The connector box at the foot of a palletizing arm is closed by a steel plate full of sockets. The joint must keep out dust and splashes (IP54), and fitters open it now and then.

Seen from the front, about the middle of the box:

- Box mouth: 152 × 92 mm, corner radius 12. The face round it is left as cast.
- Plate: 196 × 136 mm, corner radius 6, flat, 8 mm thick.
- Four M6 screws at (±86, ±56), each in a steel spacer 10 mm across and 4 mm long, which sets the gap.
- Room from 5 to 45 °C, with feed and fertiliser dust.
- 300 a year.

A cast face is uneven, so the seal must give a lot under little force. Soft foam does; solid rubber would need a milled face or a stiffer plate. The foam must be closed-cell, such as EPDM: open cells squeezed by only a third soak up water and let it through.

The sheet is 6 mm thick. The spacers stop the plate at 4, so the foam is always squeezed by a third, however hard the screws are pulled.

The outline follows the plate and the opening follows the mouth, which leaves a frame 22 mm wide all round. The holes are 10 mm, to fit round the spacers. Foam remains on both sides of each, 14 mm toward the mouth and 7 toward the edge, so water that follows a screw still meets a seal.

A simple steel-rule die cuts outline, opening and holes in one stroke.

The model, in build123d:

```python
"""Gasket."""

from functools import cache
from build123d import *

BOX_WIDTH = 196
BOX_MOUTH = (152, 92)
BOX_MIDDLE, BOX_CORNER = 82, 12
LID_SCREWS = [(y, BOX_MIDDLE + z) for y in (-86, 86) for z in (-56, 56)]
LID = (BOX_WIDTH, 136)
LID_CORNER = 6
GASKET, LID_SPACER = 6, (6.4, 10, 4)  # foam, which follows the cast face; spacers under the screws leave it squeezed by a third
LID_HOLES = [(y, z - BOX_MIDDLE) for y, z in LID_SCREWS]


@cache
def make_gasket():
    with BuildPart() as part:
        with BuildSketch():
            RectangleRounded(*LID, LID_CORNER)
            RectangleRounded(*BOX_MOUTH, BOX_CORNER, mode=Mode.SUBTRACT)
            with Locations(*LID_HOLES):
                Circle(LID_SPACER[1] / 2, mode=Mode.SUBTRACT)
        extrude(amount=GASKET)
    return part.part


result = make_gasket()
```
